The front end of a survey drone is closed by a removable cap that carries a stop button and a forward rangefinder.

Datum: aircraft's centre in the arms' plane; x aft, z up; mm.
- It meets two shells, 1.3 thick, at x = -110. Their outer section there is 57.5 in half width, 39 high above the datum and 30 deep below. Rails 8 high run between them at the sides and stand 2 proud of the skin.
- A bracket's flat underside at (-121, 0, -22) has an M3 thread facing down.
- Button: M8 bush 8 long, with a nut 4 thick, on the centreline facing forward. A thumb presses it with 30 N.
- Rangefinder: 15 wide, 7 high and 6 deep, with a 6 mm eye; it looks level ahead.
- A sponge strip, 3 x 3, must keep drizzle off the circuit board behind the seam.
- Removed for service, 0 to 50 °C.
- 120 a year.

The cap combines a curved skin, a lip, a boss and a recess that faces forward, so I print it in ASA on its flat front face, with supports, and paint it.

The skin continues the shells' section and closes to a flat face at x = -140. It is 1.6 to 1.8 mm thick, but 3 mm at the face, where the thumb presses. With the 4 mm nut, that uses 7 mm of the bush's 8.

A 6 mm lip enters the shells with 0.4 mm of play at the seam. Its end tapers by 1 mm, so it finds its way in, and notches at the sides clear the rails. Under the roof the lip has a gutter, 1.2 mm deep and 3.5 wide. The sponge strip lies in it and is squeezed by the shell; water that gets past runs down the flanks, clear of the board.

One screw from below holds the cap, through a 9 mm boss that meets the bracket. The rangefinder looks through a 6.6 mm hole in a small hooded recess above the button, where the sloping skin would otherwise cover its eye.

The part in build123d (millimetres):

```python
"""Nose cap."""

import functools
import math
from build123d import *

M3_CLEAR = 3.4
PRINT_PLAY = 0.3
SEAM_X = 110
END_X = 140
ROOF, BELLY = 61, 58
ROOF_ROWS = ((0, 78, 14, 49, ROOF, 8, 12), (45, 78, 14, 49, ROOF, 8, 12), (60, 74.5, 14, 46.5, 59, 9, 14), (80, 68.5, 14, 44, 52.5, 11, 18), (95, 63, 14, 43.5, 46, 13, 20), (SEAM_X, 57.5, 14, 44, 39, 14, 21))
BELLY_ROWS = ((0, 78, 16, 36, BELLY, 14, 22), (30, 78, 16, 36, BELLY, 14, 22), (45, 78, 16, 36, 55.5, 14, 22), (60, 74.5, 16, 37, 49.5, 14, 21), (80, 68.5, 16, 39, 41.5, 14, 19), (95, 63, 16, 41, 35.5, 13, 17), (SEAM_X, 57.5, 16, 43, 30, 12, 14))
CAP_TOP_ROWS = (ROOF_ROWS[-1], (120, 54.5, 13.5, 42, 35, 11, 18), (128, 50.5, 13, 40, 29.5, 8, 13), (134, 45, 12.5, 37, 23.5, 5, 8), (138, 38.5, 11.5, 33, 18, 3.5, 4), (END_X, 31, 10.5, 27.5, 14, 2.5, 2.5))
CAP_CHIN_ROWS = (BELLY_ROWS[-1], (120, 54.5, 15.5, 42, 27, 10, 12), (128, 50.5, 15, 40, 24, 8, 9), (134, 45, 14, 37, 21, 6, 6), (138, 38.5, 12.5, 33, 17.5, 4, 4), (END_X, 31, 10.5, 27.5, 14, 2.5, 2.5))
SHELL_STEP = 10  # between the sections of a shell
CAP_STATIONS = (SEAM_X, 115, 120, 124, 128, 131, 134, 136.3, 138, 139.2, END_X)
SHELL_DRAFT = 3  # degrees on the belt
SHELL_WALL = 1.3
CAP_WALL, CAP_FACE, CAP_LIP, CAP_PLAY = 1.3, 3, 6, 0.4  # the thick face takes a thumb on the button
CAP_LEAD, CAP_TIP = 1, 1.4  # the lip's taper, and its wall at the tip
GUTTER_DEPTH, GUTTER_W = 1.2, 3.5  # in the upper lip: it holds the seal, and leads what gets past that down the flanks
CAP_SCREW_X, CAP_PAD_Z, CAP_BOSS_D = 121, -28, 9  # under the nose
BAND_H = 8
BAND_PROUD = 2
BAND_END_X = 119
EYE_Z, EYE_W, EYE_FLOOR, EYE_X, EYE_D, EYE_BLEND = 27.5, 15, 3.7, -124.5, 6, 0.5  # the rangefinder's recess in the nose
BUTTON_THREAD = 8  # M8 x 0.75 panel bush
TONGUE_Z = -22
UP = (Align.CENTER, Align.CENTER, Align.MIN)


def eased(rows, x):
    """The row at x, on curves that pass through the given rows and never overshoot them."""
    rates = [[(v - u) / (b[0] - a[0]) for u, v in zip(a, b)] for a, b in zip(rows, rows[1:])]
    slopes = [rates[0], *([2 * p * q / (p + q) if p * q > 0 else 0 for p, q in zip(a, b)] for a, b in zip(rates, rates[1:])), rates[-1]]
    k = max([0, *(i for i in range(len(rows) - 1) if rows[i][0] <= x)])
    h = rows[k + 1][0] - rows[k][0]
    t = (x - rows[k][0]) / h
    return [(1 + 2 * t) * (1 - t) ** 2 * a + t * (1 - t) ** 2 * h * p + t * t * (3 - 2 * t) * b + t * t * (t - 1) * h * q for a, b, p, q in zip(rows[k], rows[k + 1], slopes[k], slopes[k + 1])]


def contour(rows, x, inset=0):
    """A quarter of the skin at x as (y, z): foot of the belt, then start, middle and end of the shoulder's arc and of the crown's."""
    _, width, shoulder, crown, height, *radii = eased(rows, abs(x))
    corners = [Vector(width, 0), Vector(width - shoulder * math.tan(math.radians(SHELL_DRAFT)), shoulder), Vector(crown, height), Vector(0, height)]
    points = [(width - inset, 0)]
    for before, corner, after, radius in zip(corners, corners[1:], corners[2:], radii):
        a, b = (before - corner).normalized(), (after - corner).normalized()
        half, inward = math.radians(a.get_angle(b)) / 2, (a + b).normalized()
        centre = corner + inward * (radius / math.sin(half))
        ways = [(corner + a * (radius / math.tan(half)) - centre).normalized(), -inward, (corner + b * (radius / math.tan(half)) - centre).normalized()]
        points += [tuple(centre + way * (radius - inset))[:2] for way in ways]
    return points


def arch(rows, x, inset, side, at):
    """Belts, shoulders, flanks and crown of one half of a section, which stands at x = at."""
    right = [Vector(at, y, side * z) for y, z in contour(rows, x, inset)]
    p = right + [Vector(q.X, -q.Y, q.Z) for q in reversed(right)]
    return [edge for k in range(0, 12, 3) for edge in (Edge.make_line(p[k], p[k + 1]), Edge.make_three_point_arc(*p[k + 1:k + 4]))] + [Edge.make_line(p[12], p[13])]


def cap_section(x, inset, at):
    return Wire(arch(CAP_TOP_ROWS, x, inset, 1, at) + arch(CAP_CHIN_ROWS, x, inset, -1, at))


@functools.cache
def cap_body(inset=0):
    """The cap's solid at +x, drawn in from the skin by inset both across and along x."""
    return Solid.make_loft([cap_section(x, inset, x - inset) for x in CAP_STATIONS])


def half_width(x):
    return eased(ROOF_ROWS if abs(x) <= SEAM_X else CAP_TOP_ROWS, abs(x))[1]


def flank_strip(inner, outer, stations=range(-SEAM_X, SEAM_X + 1, SHELL_STEP)):
    """Plan of a strip along the left flank, between two distances from the skin."""
    with BuildSketch() as strip:
        with BuildLine():
            a, b = (Spline([(x, -half_width(x) - d) for x in stations]) for d in (inner, outer))
            Line(a @ 0, b @ 0)
            Line(a @ 1, b @ 1)
        make_face()
    return strip.sketch


GUTTER_INSET = SHELL_WALL + CAP_PLAY + GUTTER_DEPTH


@functools.cache
def end_cap():
    """The cap at +x, before its recess, boss and holes: the skin, a tapered lip that enters the shells, with a gutter under the roof, and the ends of the band."""
    lip, tip = SHELL_WALL + CAP_PLAY, SEAM_X - CAP_LIP
    upper = ((GUTTER_INSET, SEAM_X), (GUTTER_INSET, SEAM_X - GUTTER_W), (lip, SEAM_X - GUTTER_W - GUTTER_DEPTH), (lip + CAP_LEAD, tip))
    lower = ((lip, SEAM_X), (lip, SEAM_X - 2), (lip + CAP_LEAD, tip))
    with BuildPart() as band:
        extrude(flank_strip(-CAP_WALL / 2, BAND_PROUD, (SEAM_X, (SEAM_X + BAND_END_X) / 2, BAND_END_X)), BAND_H / 2, both=True)
        mirror(about=Plane.XZ)
    with BuildPart() as spigot:
        for stations, half in ((upper, Keep.TOP), (lower, Keep.BOTTOM)):
            add(Solid.make_loft([cap_section(SEAM_X, inset, x) for inset, x in stations], ruled=True).split(Plane.XY, half))
        with BuildSketch(Plane.XZ):  # flared notches clear the rails
            root = BAND_H / 2 + 0.5
            Polygon((tip, -root - CAP_LEAD), (SEAM_X, -root), (SEAM_X, root), (tip, root + CAP_LEAD), align=None)
        extrude(amount=END_X, both=True, mode=Mode.SUBTRACT)
    with BuildPart() as room:
        add(cap_body(CAP_WALL))
        split(bisect_by=Plane.YZ.offset(SEAM_X + 1.5))
        split(bisect_by=Plane.YZ.offset(END_X - CAP_FACE), keep=Keep.BOTTOM)
        extrude(Face(cap_section(SEAM_X, lip + CAP_LEAD + CAP_TIP, SEAM_X + 2)), CAP_LIP + 3, dir=(-1, 0, 0))
    with BuildPart() as cap:
        add(cap_body())
        add(band.part)
        add(spigot.part)
        add(room.part, mode=Mode.SUBTRACT)
    return cap.part


def eye(grow):
    with BuildSketch(Plane.YZ.offset(EYE_X + grow)) as outline:
        with Locations((0, EYE_Z - EYE_FLOOR - grow)):
            Trapezoid(EYE_W + 3 * grow, 2 * (EYE_FLOOR + grow) + 0.6, 68, align=(Align.CENTER, Align.MIN))
        fillet(outline.vertices().group_by(Axis.Y)[-1], 3.5 + grow)
        fillet(outline.vertices().group_by(Axis.Y)[0], 1 + grow)
    return outline.sketch
with BuildPart() as hood:
    extrude(eye(CAP_WALL), -20)
    add(cap_body(CAP_WALL / 2).rotate(Axis.Z, 180), mode=Mode.INTERSECT)
with BuildPart() as cap:
    add(end_cap().rotate(Axis.Z, 180))
    add(hood.part)
    with Locations((-CAP_SCREW_X, 0, CAP_PAD_Z)):
        Cylinder(CAP_BOSS_D / 2, TONGUE_Z - CAP_PAD_Z, align=UP)
        Cylinder(M3_CLEAR / 2, 20, mode=Mode.SUBTRACT)
    extrude(eye(0), -20, mode=Mode.SUBTRACT)
    skin = cap.faces().filter_by(GeomType.BSPLINE).sort_by_distance((EYE_X, 0, ROOF))[0]
    fillet(skin.inner_wires()[0].edges(), EYE_BLEND)
    with Locations((EYE_X, 0, EYE_Z)):
        Cylinder(EYE_D / 2 + PRINT_PLAY, 4, rotation=(0, 90, 0), mode=Mode.SUBTRACT)
    with Locations((-END_X, 0, 0)):
        Cylinder(BUTTON_THREAD / 2 + PRINT_PLAY, 3 * CAP_FACE, rotation=(0, 90, 0), mode=Mode.SUBTRACT)

result = cap.part
```
